- Output shaft of an air actuator: takes torque from a yoke and turns a valve stem by 90 degrees.
- Heights from the valve's flange, z 0.
- Valve stem: 14 mm square, 16 deep, straight or diagonal, from z 1.
- Bushes: bore 25.1, z 3.9 to 9.5; bore 15.1, z 71.5 to 77.3. O-rings for Ø25 and Ø15 sit just inboard.
- Yoke: 15.2 square hole, z 33.5 to 47.5, held by a Ø4 cross pin at z 40.5, 45 degrees from the top slot.
- It enters from below, after the yoke and a guide block with a 17.7 hole are in place.
- Air at 8 bar in the chamber between the O-rings pushes the shaft down with 251 N; the yoke passes this to the guide block below it.
- Upward push goes through the yoke to a second guide block above it, with a 15.2 hole and 0.3 mm of float.
- A 1 mm washer, 25.5 inside, lies on the shaft 0.4 mm below the lower bush and keeps that bush in.
- A 1.2 mm snap ring, SW 15, keeps a washer whose top is at z 80.5.
- Top end at z 108, VDI/VDE 3845: M6, 4 mm slot, 12 mm flats.
- 83 N·m; damp.
- 5,000 a year.

Entry from below sets the order of diameters: no step may be wider than the holes that it passes on its way up. From the top the shaft is 14.95, then a 15.21 square, a 17.5 waist, a 24.95 journal and a 28 collar. The collar carries the washer that keeps the lower bush in. Upward push goes from the waist's shoulder to the yoke, which meets the upper guide block after 0.3 mm, before the washer's 0.4 mm gap closes. Downward, the air's π/4 x (24.95² - 14.95²) x 0.8 = 251 N is held by the cross pin and the press in the yoke.

The square is a light press in the yoke, so it has no backlash. Its corners are cut to the waist's 17.5 mm. Taken as a 15.2 mm round, it sees 16 x 83,000 / (π x 15.2³) = 120 MPa of shear at 83 N·m. The pin's hole raises that locally, which is why I choose 42CrMo4.

The stem's socket is two 14.05 squares at 45 degrees, so the valve fits straight or diagonal. A 14.5 pilot bore, 2 mm deeper, leaves chip room for the broach. The large journal keeps 2.5 mm of wall outside the socket's corners.

It is turned, ground on the journals for the seals, and nickel plated against damp.

CAD program (FreeCAD, mm):

```python
"""Tall shaft."""

import math

import FreeCAD as App
import Part
from FreeCAD import Vector

M6 = (6, 1, 5)
DRILL_POINT = 140
MOUTH = 0.3  # chamfer of tapped holes and small edges
LEAD_IN = 0.5
SWING = 90
BODY_H = 78
AXIS_Z = 40.5
RECESS_Z = 77.5
BOTTOM_BEARING = (25, 3.9, 9.5)
TOP_BEARING = (15, 71.5, 77.3)
RUNNING_PLAY = 0.05  # off the shaft
SHAFT_Z, COLLAR_D, COLLAR_Z = 1, 28, 2.5
WAIST_D, WAIST_Z = 17.5, 22
JOURNAL_D, STEM_D = (d - RUNNING_PLAY for d in (BOTTOM_BEARING[0], TOP_BEARING[0]))
SQUARE, SQUARE_PRESS, SQUARE_LEAD = 15.2, 0.01, 1  # the yoke's seat, which just passes the stem; the shaft's nickel adds 0.016 to the press
TALL_TOP = BODY_H + 30
FLATS = 12
TALL_FLATS_L = 15
SLOT = 4  # VDI/VDE 3845, wide and deep
END_THREAD_L, END_DRILL_L = 19, 22
STAR, STAR_L, STAR_PILOT_D, STAR_PILOT_L = 14.05, 16, 14.5, 18  # ISO 5211 double square 14 H11, good for 125 N m
WASHER_T = 3
GROOVE_D, GROOVE_W, GROOVE_Z = 14.4, 1.3, RECESS_Z + WASHER_T + 0.25  # the groove for SW 15; the ring keeps the washer, not the shaft
YOKE_HUB_L = 14
YOKE_Z = AXIS_Z - YOKE_HUB_L / 2
CROSS_PIN_D = 4
ORIGIN, UP = Vector(0, 0, 0), Vector(0, 0, 1)


def slope(length, angle):
    return length * math.tan(math.radians(angle))


def half_section(*corners):
    """A face to revolve about Z, from corners (r, z)."""
    points = [Vector(r, 0, z) for r, z in corners]
    return Part.Face(Part.makePolygon(points + points[:1]))


def block(length, width, height, z, y=0):
    """A box from z up, centred on (0, y)."""
    return Part.makeBox(length, width, height, Vector(-length / 2, y - width / 2, z))


def tapped_hole(thread, thread_l, drill_l, point=DRILL_POINT):
    """The room of a blind tapped hole, from z = 0 down."""
    r, core = thread[0] / 2, thread[2] / 2
    return half_section((0, 0), (r + MOUTH, 0), (r, -MOUTH), (r, -thread_l), (core, -thread_l), (core, -drill_l),
                        (0, -drill_l - slope(core, 90 - point / 2))).revolve(ORIGIN, UP, 360)


def shaft_profile(top):
    """The turned outside as (r, z), from the top down."""
    stem, waist, journal, collar = STEM_D / 2, WAIST_D / 2, JOURNAL_D / 2, COLLAR_D / 2
    over_yoke = YOKE_Z + YOKE_HUB_L
    return [(stem - LEAD_IN, top), (stem, top - LEAD_IN), (stem, over_yoke), (waist, over_yoke - SQUARE_LEAD),
            (waist, WAIST_Z), (journal - LEAD_IN, WAIST_Z), (journal, WAIST_Z - 3 * LEAD_IN), (journal, COLLAR_Z), (collar, COLLAR_Z), (collar, SHAFT_Z)]


top = TALL_TOP
flats_l = TALL_FLATS_L

part = half_section((0, top), *shaft_profile(top), (0, SHAFT_Z)).revolve(ORIGIN, UP, 360)

# Square for the yoke, across the top flats' diagonal, and the cross pin's hole
square = block(SQUARE + SQUARE_PRESS, SQUARE + SQUARE_PRESS, YOKE_HUB_L, YOKE_Z).rotated(ORIGIN, UP, SWING / 2)
part = part.cut(Part.makeCylinder(WAIST_D, YOKE_HUB_L, Vector(0, 0, YOKE_Z)).cut(square))
pin_axis = App.Rotation(UP, -SWING / 2).multVec(Vector(0, 1, 0))
part = part.cut(Part.makeCylinder(CROSS_PIN_D / 2, 2 * WAIST_D, Vector(0, 0, AXIS_Z) - pin_axis * WAIST_D, pin_axis))

# Snap ring groove
groove = Part.makeCylinder(STEM_D, GROOVE_W, Vector(0, 0, GROOVE_Z))
part = part.cut(groove.cut(Part.makeCylinder(GROOVE_D / 2, GROOVE_W, Vector(0, 0, GROOVE_Z))))

# VDI/VDE 3845 end: thread, slot and two flats
part = part.cut(tapped_hole(M6, END_THREAD_L, END_DRILL_L).translated(Vector(0, 0, top)))
part = part.cut(block(2 * STEM_D, SLOT, SLOT, top - SLOT))
for side in (-1, 1):
    part = part.cut(block(STEM_D, STEM_D, flats_l, top - flats_l, side * (FLATS + STEM_D) / 2))

# ISO 5211 drive socket, with chip room above it
pilot, floor = STAR_PILOT_D / 2, SHAFT_Z + STAR_PILOT_L
part = part.cut(half_section((0, SHAFT_Z), (pilot + LEAD_IN, SHAFT_Z), (pilot, SHAFT_Z + LEAD_IN), (pilot, floor),
                             (0, floor + slope(pilot, 90 - DRILL_POINT / 2))).revolve(ORIGIN, UP, 360))
star = block(STAR, STAR, STAR_L, SHAFT_Z)
star = star.fuse(star.rotated(ORIGIN, UP, 45)).removeSplitter()
part = part.cut(star)

result = part.removeSplitter()
Part.show(result)
```
